Please design the body that holds rack and pinion in the steering of a small greenhouse vehicle. We need 30 a year.

Datum: middle of the rack's axis; x along it, y aft, z up, mm.
- Rack: 16 diameter, sliding ±33. It runs in two bronze bushes, 20 outside, 12 long, each behind a wiper, 22 outside, 4 long. Its toothed flat reaches x ±46 when centred.
- Ball joints on the rack begin at x ±138.
- Pinion: vertical, at y 18.25, 27.5 across its teeth. Bearings: 24 × 6 from z −16 to −10, and 28 × 7 from z 15 to 22.
- Steel plate above, underside at z 19, with a 28.02 bore over the pinion and M5 threads at x ±55, y −15 and 28. Webs stand 199 apart at its ends.

A knock sends 960 N along the rack and 230 N across it at x 154. Mud and spray reach it; the bushes need greasing.

Bushes and bearings must keep the rack and pinion in mesh, so all their seats are cut in one solid block. At 30 a year that means milling 6061 rather than paying for a casting pattern; anodising protects it outside.

The block is 196 long, which leaves 1.5 mm to each web and 7 mm to the joints at full travel. One 20 mm bore runs right through, so both bushes line up. They start at x ±82, and the toothed flat ends at 79 at full travel, so teeth never enter them. The cross load puts 230 × 242 / 176 = 316 N on one bush. The 20° teeth also push the rack off the pinion with 960 × tan 20° = 349 N, half of it on each bush. Together that is up to 491 N on 16 × 12 mm, or 2.6 MPa, which is little for bronze.

The pinion's well is bored from above in steps of 28, 24 and 20 mm. The upper bearing stands 3 mm proud and centres the housing in the plate's bore. The open 20 mm end gives access to the lower bearing and takes a plug. Four M5 screws pass through the full 38 mm height. An M6 grease hole enters from behind.

The model, in FreeCAD:

```python
"""Rack housing. Origin in the middle of the rack's bore."""

import FreeCAD as App
import Part
from FreeCAD import Vector

UP = Vector(0, 0, 1)
DOWN = Vector(0, 0, -1)
RIGHT = Vector(-1, 0, 0)
FORE = Vector(0, -1, 0)
SIDES = (1, -1)
G14 = 13.16
TAP_DRILL = {4: 3.3, 5: 4.2, 6: 5.0, 8: 6.8, G14: 11.8}
CLEAR = {3: 3.4, 4: 4.5, 5: 5.5, 6: 6.6, 8: 9.0}

B6902 = (15, 28, 7)
B6901 = (12, 24, 6)
SEAT_GRIP = 0.01
BUSH_D = 20
RACK_Y = -286
MODULE = 1.25
PINION_TEETH = 20
RACK_PITCH_LINE = 5.75
PINION_R = MODULE * PINION_TEETH / 2
PINION_Y = RACK_Y + RACK_PITCH_LINE + PINION_R
HOUSING_L, HOUSING_H, HOUSING_FRONT, HOUSING_BACK, HOUSING_EDGE = 196, 38, -22, 36, 2
WIPER_D = 22
WIPER_L = 4
GREASE_HOLE = Vector(26, HOUSING_BACK, 0)
HOUSING_SCREWS = [(s * 55, y) for s in SIDES for y in (-15, 28)]
PINION_FOOT = -16
WELL_FOOT = HOUSING_H / 2 - PINION_FOOT
WELL_PLUG_D = 20
PINION_WELL = [(B6902[1] - SEAT_GRIP, WELL_FOOT - B6901[2]), (B6901[1] - SEAT_GRIP, WELL_FOOT), (WELL_PLUG_D, HOUSING_H)]  # diameter, depth


def rod(d, at, way, length):
    return Part.makeCylinder(d / 2, length, at, way)


def lead_in(d, at, way):
    return Part.makeCone((d + 1) / 2, d / 2, 0.5, at, way)


pinion = Vector(0, PINION_Y - RACK_Y, HOUSING_H / 2)

housing = Part.makeBox(
    HOUSING_L, HOUSING_BACK - HOUSING_FRONT, HOUSING_H,
    Vector(-HOUSING_L / 2, HOUSING_FRONT, -HOUSING_H / 2),
)
long_edges = [e for e in housing.Edges if abs(e.Length - HOUSING_L) < 1e-6]
housing = housing.makeChamfer(HOUSING_EDGE, long_edges)

housing = housing.cut(rod(BUSH_D, Vector(HOUSING_L / 2, 0, 0), RIGHT, HOUSING_L))
for s in SIDES:
    end = Vector(s * HOUSING_L / 2, 0, 0)
    way = Vector(-s, 0, 0)
    housing = housing.cut(rod(WIPER_D, end, way, WIPER_L))
    housing = housing.cut(lead_in(WIPER_D, end, way))

for d, depth in PINION_WELL:
    housing = housing.cut(rod(d, pinion, DOWN, depth))
housing = housing.cut(lead_in(PINION_WELL[0][0], pinion, DOWN))

for x, y in HOUSING_SCREWS:
    housing = housing.cut(rod(CLEAR[5], Vector(x, y, HOUSING_H / 2), DOWN, HOUSING_H))

housing = housing.cut(rod(TAP_DRILL[6], GREASE_HOLE, FORE, HOUSING_BACK - 8))
housing = housing.cut(rod(6, GREASE_HOLE, FORE, 8))

result = housing.removeSplitter()
Part.show(result)
```
